Inside an awning roller, a long torsion spring ends on an anchor near the left side, but its torque must be held at the right. This part carries it there.

Datum: inner face of the right spindle, distances to the left.
- Right spindle: bore 17.86 mm, 29 mm deep; a 5 mm cross pin lies 13.5 mm inside it.
- Anchor: bore 17.86 mm; a 5 mm cross pin at 754 mm, parallel to the first.
- Left spindle: face at 762 mm, same bore, with the mouth of each countersunk to 21 mm, 1.6 mm deep. It only supports the end, and a pin crosses its bore 13.5 mm in.
- Torque: 6.3 N m, always in one sense.
- The spring surrounds it; its inside diameter is over 32 mm.
- Damp air, no maintenance.
- 30,000 a year.

Torque over three quarters of a metre calls for a tube, and standard steel tube of 11/16 in (17.46 mm) fits the bores with 0.4 mm of play. It is S355 with a 1.5 mm wall, sawn, drilled and zinc plated.

The pin holes are the weak place. The torque puts 6,300 / 16 = about 395 N on each wall, or 53 MPa on 5 × 1.5 mm, against a yield strength of 355 MPa. Between the pins the tube twists by less than 1 degree.

The length is 799 mm: 28 mm in the right spindle, 1 mm short of its floor, 762 mm across, and 9 mm in the left spindle. Nine is enough to support the tip, as 7.4 mm of it lie past the countersink, and ends 2 mm short of the pin there. Both 5 mm holes are drilled in the same direction, 14.5 and 782 mm from the right end.

CAD program (OpenSCAD, mm):

```openscad
// Centre rod, along x. Its right end is at x = 0, 28 mm to the right of the brief's datum, and left is -x.
//
// COIL_X, ANCHOR_X, ROD_X and ROD_PINS count from the middle of the roller's case instead.

$fn = 96;

CASE_L = 888;
TUBE_X = -15;
SLOT_ANGLE = 230;
TUBE_L = CASE_L + 2 * TUBE_X;
JOURNAL_END = -63;
SOCKET_DEPTH = 29;
PIN_D = 5;
PIN_X = -49.5;
PLUG_L = 13;
COILS = 188;
COIL_PITCH = 4.15;
COIL_START = 2.5;
COIL_TURNS = COILS - SLOT_ANGLE / 360;
COIL_X = TUBE_L / 2 - PLUG_L;  // where the spring's seat starts at the right
COIL_L = COIL_TURNS * COIL_PITCH + 2 * COIL_START;  // the length from there to the anchor
ANCHOR_X = COIL_X - COIL_L;
ANCHOR_PIN = 6.5;
// pinned in the right spindle, and seated in the left one
ROD_D = 25.4 * 11 / 16;
ROD_T = 1.5;
ROD_SEAT = 9;
ROD_X = CASE_L / 2 + JOURNAL_END + SOCKET_DEPTH - 1;
ROD_L = ROD_X + CASE_L / 2 + JOURNAL_END + ROD_SEAT;
ROD_PINS = [CASE_L / 2 + PIN_X, ANCHOR_X - ANCHOR_PIN];
eps = 0.01;

module rod() {
    rotate([0, -90, 0])
        difference() {
            cylinder(d = ROD_D, h = ROD_L);
            translate([0, 0, -eps])
                cylinder(r = ROD_D / 2 - ROD_T, h = ROD_L + 2 * eps);
        }
}

module pin_holes() {
    for (x = ROD_PINS)
        translate([x - ROD_X, 0, 0])
            cylinder(d = PIN_D, h = 2 * ROD_D, center = true);
}

difference() {
    rod();
    pin_holes();
}
```
